- Plain white panel that closes the window in the cushion-shaped surround on a robot's chest.
- Datum: the window's centre, on the back of the surround's 2.7 mm ABS wall.
- Window: a superellipse of exponent 5, 156 wide x 144 mm high, 7% wider toward the top edge and 7% narrower toward the bottom.
- The panel is fitted from behind, before the surround's foot is closed, and must not come out when a guest pokes it.
- The surround with its panel is lifted off by hand for service, held only by magnets, so weight counts.
- Seen from close by; wiped daily.
- One per robot, 120 a year.

Guests look straight at this panel, so it needs a clean, glossy surface without paint. White acrylic sheet already has one, and a laser cuts the curved outline with no tool.

The outline follows the window but is 5 mm larger all round. That lap is bonded to the back of the surround. A poke from outside loads the bond, and the lap spreads it over the whole rim. The cut edge is hidden behind the wall, so it needs no polishing.

The panel is wider at the top, like the window, so it cannot be fitted upside down unnoticed. A thickness of 3 mm keeps it stiff over the span, at less than 0.1 kg for the magnets to hold. There are no holes, because screws would show.

The part in FreeCAD (millimetres):

```python
"""Chest panel. y is up and z points out of the chest; the front face, at z = 3, lies against the surround's wall, on the brief's datum."""

import math
import FreeCAD as App
import Part
from FreeCAD import Vector

PANEL_ROW = (78, -72, 72, 5)
PANEL_T, PANEL_LAP, PANEL_TAPER = 3, 5, 0.07  # it is so much wider at the top, and narrower below


def polar(r, angle, x=0, y=0):
    return x + r * math.cos(math.radians(angle)), y + r * math.sin(math.radians(angle))


def loop(points):
    curve = Part.BSplineCurve()
    curve.interpolate(Points=points, PeriodicFlag=True, Parameters=[float(k) for k in range(len(points) + 1)])
    return Part.Wire([curve.toShape()])


def oval(half, front, back, full, count=32):
    """Points round a superellipse."""
    ways = [polar(1, 360 * k / count + 90) for k in range(count)]
    reach = [(abs(c) ** full + abs(s) ** full) ** (-1 / full) for c, s in ways]
    return [(half * c * r, (front + back) / 2 + (back - front) / 2 * s * r) for (c, s), r in zip(ways, reach)]


def panel_outline(z=0, lap=0):
    half, low, high, full = PANEL_ROW
    return loop([Vector(x * (1 + PANEL_TAPER * y / high), y, z) for x, y in oval(half + lap, low - lap, high + lap, full)])


panel = Part.Face(panel_outline(lap=PANEL_LAP)).extrude(Vector(0, 0, PANEL_T))

result = panel
Part.show(result)
```
